This tube is one folding arm of a spraying drone and carries a rotor. Distances run outward from the hinge's face.
- Hinge end: glued into a socket of 45.1 mm bore from 25 to 110 mm, with a level M5 cross bolt at 100 mm.
- Motor end: a 45 mm split clamp from 614 to 686 mm. It is located by a 6 mm dowel on top at 620 mm. At 650 mm a cable leaves below through a 16 mm way.
- The motor leans 5° about the tube, away from the hinge's pivot; the cross bolt stays level.
- A controller sits on top: M4 screws at 475 and 581 mm, and a 22 mm cable bush at 522 mm.
- Power leads of 5.5 mm lie inside in a loose coil of 17.5 mm radius.
- A lamp plugs the open end.
- Up to 365 N upward at 650 mm, in pesticide spray.
- 1,000 a year.

Socket and clamp fix the outside at 45 mm, so the wall is what I can choose. The coiled leads need 2 × (17.5 + 2.75) = 40.5 mm inside. A 1.5 mm wall leaves 42 mm.

Strength allows it. At the socket's mouth, 365 N × 540 mm = 197 N m gives 91 MPa, well below the yield of 6061-T6. At the 22 mm cable hole the moment is only 47 N m, and the weakened section sees under 40 MPa before the hole's local peak.

Drawn tube is sawn to 663 mm, so it ends 2 mm past the clamp. All holes are drilled in one jig, because their angles matter: the cross bolt's hole is turned 5° from square to those on top, which sets the motor's lean without any adjustment. The M5 bolt's play in the 5.5 mm holes of tube and socket would allow 1.2° either way, a quarter of the lean, and the glue would then hold the error. So a waxed 5.4 mm pin takes the bolt's place until the glue has set, which leaves 0.05/22.5 + 0.05/26 = 0.004 rad, or 0.24°. The M4 points are 6 mm holes for rivet nuts, since a nut can't be held inside. Anodising protects it from the spray.

The part in CadQuery (millimetres):

```python
"""Arm tube A."""

import cadquery as cq

CLEAR = {3: 3.4, 4: 4.5, 5: 5.5, 6: 6.6, 8: 9}  # ISO 273, medium
DOWEL_D = 6
TUBE_NUT_D = 6
ARM_L = 650
CROSS_BOLT_X = 100
TUBE_D = 45
TUBE_WALL = 1.5
TUBE_FROM = 25
TUBE_TO = 688
POD_ROLL = 5
TUBE_DOWEL = (-30, 0, 19)
ESC_SCREW_X = (475, 581)
ESC_WAY_X = 522
ESC_WAY_D = 22
DROP_WAY = 16


def tube_holes(hand):
    """x runs outward from the hinge's face, z toward the leaning motor; the cross bolt is turned back, so that it lies level. hand: 1 where the hinge's pivot is on the +y side."""
    cross_bolt = (
        cq.Workplane("XZ", origin=(CROSS_BOLT_X, 0, 0))
        .circle(CLEAR[5] / 2)
        .extrude(TUBE_D, both=True)
        .rotate((0, 0, 0), (1, 0, 0), -hand * POD_ROLL)
    )
    esc_way = cq.Workplane("XY").center(ESC_WAY_X, 0).circle(ESC_WAY_D / 2).extrude(TUBE_D)
    esc_screws = cq.Workplane("XY").pushPoints([(x, 0) for x in ESC_SCREW_X]).circle(TUBE_NUT_D / 2).extrude(TUBE_D)
    drop_way = cq.Workplane("XY").center(ARM_L, 0).circle(DROP_WAY / 2).extrude(-TUBE_D)
    dowel = cq.Workplane("XY").center(ARM_L + TUBE_DOWEL[0], 0).circle((DOWEL_D + 0.03) / 2).extrude(TUBE_D)
    return [cross_bolt, esc_way, esc_screws, drop_way, dowel]


hand = 1

tube = (
    cq.Workplane("YZ", origin=(TUBE_FROM, 0, 0))
    .circle(TUBE_D / 2)
    .circle(TUBE_D / 2 - TUBE_WALL)
    .extrude(TUBE_TO - TUBE_FROM)
)
for hole in tube_holes(hand):
    tube = tube.cut(hole)

result = tube
```
